One piece is to roof an outdoor generator set, 2,100 x 900, from the walls' tops up to 100 above them. Lengths run from the intake end.

- Walls: M8 bolts 20 in from each side, at 68, 188, 834, 954, 1,600, 1,850 and 2,030.
- Doors on both sides, 248 to 788 and 1,000 to 1,540: flush, 25 deep, closing on a 16 mm seal squeezed to 12. Upright seal seats take 20 at each end of an opening.
- Radiator filler on the centreline at 1,735: a screw cover with a 120 bore and six M5 on 166.
- Hot exhaust pipe, 60 across, at 1,955 and 270 off centre, on the left seen from the intake end. Its rain flap's weight swings down as far as 125 toward the centreline.
- Hot air, 0.43 m³/s, leaves between 1,800 and 2,100 at about 5 m/s.

Separate plates close the ends. Hands touch the edges. 400 a year.

At 400 a year a press tool for a 2.1 m roof wouldn't pay, so it is cut by laser and folded from 1.9 mm DC01. The sides come down 100 and turn inward as a bolting flange, which also stiffens the long edges. The top edges have a 20 mm inside radius.

Over the doors the flange is 37 deep: 25 for the door and 12 for the squeezed seal. There it turns down 20 as the seal's seat. Each seat is 499 long, so it clears the upright ones in the 540 opening. Elsewhere the lip is cut away.

The grid has 78 holes of 24 x 47, or 0.087 m², so 0.43 m³/s leaves at 5 m/s. It stops short of the exhaust, whose 104 mm hole keeps the painted sheet 22 from the hot pipe. A slot beside it lets the flap's weight swing down.

The grid's and ends' edges are broken by 0.3 for hands.

The part in build123d (millimetres):

```python
"""Roof."""

import math
from collections import defaultdict
from build123d import *

SKIN, SKIN_R = 1.9, 2
BEND = SKIN + SKIN_R
EDGE_BREAK = 0.3  # cut edges that a hand meets outside are brushed before coating
CLEAR = {4: 4.5, 5: 5.5, 6: 6.6, 8: 9, 10: 11, 12: 13.5}
LENGTH, WIDTH, HEIGHT = 2100, 900, 1170
HALF = WIDTH / 2
EAVES = 1070
ROOF_R = 20
NARROW_W, OPENING, POST_W = 248, 540, 212
SILL_L = 2 * OPENING + POST_W
JAMB_X = (NARROW_W, NARROW_W + SILL_L)
POST_X = NARROW_W + SILL_L / 2
FLANGE = 35
BOLT_IN = 20
REBATE, SEAL_LIP = FLANGE + SKIN_R, 20  # the seal's seat behind the skin
NARROW_BOLTS, WIDE_BOLTS = (60, 180), (60, 310, 490)  # from the jamb
POST_BOLTS = (-60, 60)
GRID_X, GRID_HOLE, GRID_PITCH, GRID_COUNT = 1955, (24, 47), (30, 55), (7, 14)
TAIL_Y = 270
CAP_X = 1735
CAP_BORE = 120
CAP_SCREW_R = 83
CUT = Mode.SUBTRACT
X, Y, Z = Vector(1, 0, 0), Vector(0, 1, 0), Vector(0, 0, 1)
ALL = (-3000, 3000)


def circle_of(diameter, count, start=0):
    return [(diameter / 2 * math.cos(a), diameter / 2 * math.sin(a)) for a in (math.radians(start + 360 * k / count) for k in range(count))]


def grid_of(pitch, count, at=(0, 0)):
    return [(at[0] + (i - (count[0] - 1) / 2) * pitch[0], at[1] + (k - (count[1] - 1) / 2) * pitch[1]) for i in range(count[0]) for k in range(count[1])]


def about(middle, size):
    return middle - size / 2, middle + size / 2


def block(xs, ys, zs, r=0, along=None, mode=Mode.ADD):
    """A box between limits, with the edges along one axis, or all edges, rounded."""
    spans = [sorted(s) for s in (xs, ys, zs)]
    box = Solid.make_box(*(b - a for a, b in spans), Plane(origin=tuple(a for a, _ in spans)))
    add(box.fillet(r, box.edges().filter_by(along) if along else box.edges()) if r else box, mode=mode)


def rods(points, d, span, along="Z", mode=Mode.ADD):
    """Cylinders along an axis; the points give the other two coordinates in x, y, z order."""
    k = "XYZ".index(along)
    low, high = sorted(span)
    add([Solid.make_cylinder(d / 2, high - low, Plane(origin=(*p[:k], low, *p[k:]), z_dir=(X, Y, Z)[k])) for p in points], mode=mode)


def holes(points, d, span=ALL, along="Z"):
    rods(points, d, span, along, CUT)


def prism(sketch, span, along="Z", mode=Mode.ADD):
    """A sketch of the other two coordinates, extruded along an axis."""
    plane = {"X": Plane.YZ.offset(span[0]), "Y": Plane.XZ.offset(-span[0]), "Z": Plane.XY.offset(span[0])}[along]
    add([Solid.extrude(face, (X, Y, Z)["XYZ".index(along)] * (span[1] - span[0])) for face in (plane * sketch).faces()], mode=mode)


def oblongs(points, width, height, r):
    with BuildSketch() as sketch:
        SlotOverall(max(width, height), 2 * r, rotation=90 * (height > width)) if 2 * r == min(width, height) else RectangleRounded(width, height, r)
    return Sketch([Pos(*p) * sketch.face() for p in points])


def fold(points, t, r, span, along):
    """Bent sheet. The points follow one face and the metal lies to their left; r is the inside radius, or one for each bend."""
    path = [Vector(p) for p in points]
    lefts = [Z.cross(b - a).normalized() for a, b in zip(path, path[1:])]
    mitres = [lefts[0], *((a + b) / (1 + a.dot(b)) for a, b in zip(lefts, lefts[1:])), lefts[-1]]
    other = [p + m * t for p, m in zip(path, mitres)]
    with BuildSketch() as section:
        Polygon(*path, *other[::-1], align=None)
        for k in range(1, len(path) - 1):
            radius = r[k - 1] if isinstance(r, list) else r
            outer, inner = (path[k], other[k]) if lefts[k - 1].cross(lefts[k]).Z > 0 else (other[k], path[k])
            fillet(section.vertices().sort_by_distance(outer)[0], radius + t)
            fillet(section.vertices().sort_by_distance(inner)[0], radius)
    prism(section.sketch, span, along)


def cut_edges(shape, t):
    """Where the faces of a sheet or tube meet its cut rims and holes."""
    normals = defaultdict(list)
    for face in shape.faces():
        for edge in face.edges():
            normals[edge].append(face.normal_at(edge @ 0.5))
    return ShapeList(edge for edge, sides in normals.items() if abs(sides[0].dot(sides[-1])) < 0.1 and not math.isclose(edge.length, t, abs_tol=0.01))


def break_edges(rim, size):
    """A size of 0 leaves the piece as it comes off the laser or saw."""
    if size:
        chamfer(rim, size)


def openings(points, width, height, r, outside, inside, edge_break):
    """Like openings through a sheet that lies between two heights, with their edges broken outside."""
    with BuildPart() as opening:
        prism(oblongs([(0, 0)], width, height, r), sorted((outside, inside)))
        if edge_break:
            mouth = Plane(origin=Z * outside, x_dir=X, z_dir=Z * (inside - outside)) * oblongs([(0, 0)], width + 2 * edge_break, height + 2 * edge_break, r + edge_break)
            extrude(mouth, edge_break, taper=45)
    add([Pos(*p) * opening.solid() for p in points], mode=CUT)


WALL_BOLTS_X = [*(JAMB_X[0] - u for u in NARROW_BOLTS), *(JAMB_X[1] + u for u in WIDE_BOLTS)]
ROOF_BOLTS_X = WALL_BOLTS_X + [POST_X + u for u in POST_BOLTS]


def lip_breaks(middle):
    """The stretches of a sill or roof edge that have no door, and so no seal lip."""
    free = SEAL_LIP + 0.5
    return [(ALL[0], middle - SILL_L / 2 + free), about(middle, POST_W + 2 * free), (middle + SILL_L / 2 - free, ALL[1])]


CAP_SCREWS = [(CAP_X + x, y) for x, y in circle_of(2 * CAP_SCREW_R, 6, 30)]
edge_break = EDGE_BREAK

h, lip = HEIGHT - EAVES, HALF - REBATE
half = [(lip, -SEAL_LIP), (lip, 0), (HALF, 0), (HALF, h)]
top = (h - SKIN, h)
grid = [(x, y) for x, y in grid_of(GRID_PITCH, GRID_COUNT, (GRID_X, 0)) if abs(x - GRID_X) > 75 or not 110 < y < 330]
with BuildPart() as part:
    fold(half + [(-y, z) for y, z in half[::-1]], SKIN, [SKIN_R, SKIN_R, ROOF_R, ROOF_R, SKIN_R, SKIN_R], (0, LENGTH), "X")
    for span in lip_breaks(POST_X):
        block(span, about(0, WIDTH - 2 * FLANGE), (-SEAL_LIP, BEND), mode=CUT)
    holes([(x, y) for x in ROOF_BOLTS_X for y in about(0, WIDTH - 2 * BOLT_IN)], CLEAR[8] + 1, (0, SKIN))
    holes([(GRID_X, TAIL_Y)], 104, top)
    prism(oblongs([(GRID_X, TAIL_Y - 80)], 36, 110, 8), top, mode=CUT)  # the rain flap's weight swings down here
    by_x = cut_edges(part, SKIN).group_by(Axis.X)
    break_edges(by_x[0] + by_x[-1] + part.faces().sort_by(Axis.Z)[-1].inner_wires().edges(), edge_break)
    holes([(CAP_X, 0)], CAP_BORE, top)
    holes(CAP_SCREWS, CLEAR[5], top)
    openings(grid, *GRID_HOLE, 3, h, h - SKIN, edge_break)

result = part.part
```
